A robot's front posts are joined at the top by a cross bar. This part ties the middle of that bar to the roof behind it, and carries an antenna and a camera. Distances run back from the bar's axis, in mm.

- The bar is 50.8 wide. Two U-bolts with M8 legs come up round it, at ±29.6 along and ±44 across.
- Two M8 roof bolts stand at 180, ±20 across, on 20 mm spacers level with the bar's top.
- Antenna: a 5/8 inch bolt at 44, on the centreline. Its cable comes down at 86 through a 20 mm grommet.
- Camera: an M12 stud 46 ahead of the bar, with a body 60 wide.
- A caster hitting a bump may put 2 kN fore and aft through the part.
- Fully exposed to weather. 25 a year.

Bar and spacers are level, so a flat plate joins them without a fold. It is laser-cut from 6061-T6 and left bare, which stands the weather without paint that would chip under the nuts. It is 4 mm thick.

The plate is 272 × 116 mm, from 72 mm ahead of the bar to 200 mm behind it. The width leaves 14 mm from the U-bolts' axes to the edge, and the length takes in the camera's stud in front and the roof bolts behind.

The bump load runs along the sheet, but leaves it at the roof, 22 mm below the sheet's middle, so it bends the plate as well as pulling it. The narrowest section is at the cable's hole, (116 - 20.5) × 4 = 382 mm², so 2 kN gives about 5 MPa of pull. The posts keep the bar from turning; if the thin roof takes none of the bending, the plate carries 2000 × 22 = 44,000 N mm on 95.5 × 4² / 6 = 255 mm³, which is 173 MPa. Together that is 178 MPa, against a yield of 240 MPa for 6061-T6. So 4 mm holds, but 3 mm would not: its bending alone would reach 300 MPa.

M8 holes are 9 mm, which lets the U-bolts and the roof find each other. The antenna's hole is 16.5 mm and the camera's 13 mm.

CAD program (OpenSCAD, mm):

```openscad
// Antenna plate. Ties the middle of the top bar to the roof, and carries the front antenna and camera.
//
// x runs back from the robot's drive axle, so the bar's axis is at x = POST_X; z = 0 is the plate's top.

$fn = 96;

POST_X = -1380;
TUBE = 50.8;
RECEIVER_PIN = 16.5;
MAST_T = 4;
MAST_W = 116;
MAST_FRONT = -1452;
MAST_REAR = -1180;
U_BOLT_YS = [-44, 44];
U_BOLT_SPAN = TUBE + 8.4;
MAST_BOLTS = [[-1200, -20], [-1200, 20]];
FRONT_ANTENNA_AT = [-1336, 0];
FRONT_CAMERA_AT = [-1426, 0];
ANTENNA_PLUG = 42;
CLEAR_8 = 9;
CLEAR_12 = 13;
CLEAR_20 = 20.5;
eps = 0.01;

// Holes that go in at each place, against its z.
module drill(d, places, depth) {
    for (at = places)
        translate([at[0], at[1], -depth - eps])
            cylinder(d = d, h = depth + 2 * eps);
}

module rounded(w, h, radius) {
    offset(r = radius)
        square([w - 2 * radius, h - 2 * radius], center = true);
}

module plate() {
    difference() {
        translate([(MAST_FRONT + MAST_REAR) / 2, 0, -MAST_T])
            linear_extrude(MAST_T)
                rounded(MAST_REAR - MAST_FRONT, MAST_W, 12);
        drill(CLEAR_8, [for (k = [-1, 1], y = U_BOLT_YS) [POST_X + k * U_BOLT_SPAN / 2, y]], MAST_T);
        drill(CLEAR_8, MAST_BOLTS, MAST_T);
        drill(RECEIVER_PIN, [FRONT_ANTENNA_AT], MAST_T);
        drill(CLEAR_12, [FRONT_CAMERA_AT], MAST_T);
        drill(CLEAR_20, [FRONT_ANTENNA_AT + [ANTENNA_PLUG, 0]], MAST_T);
    }
}

plate();
```
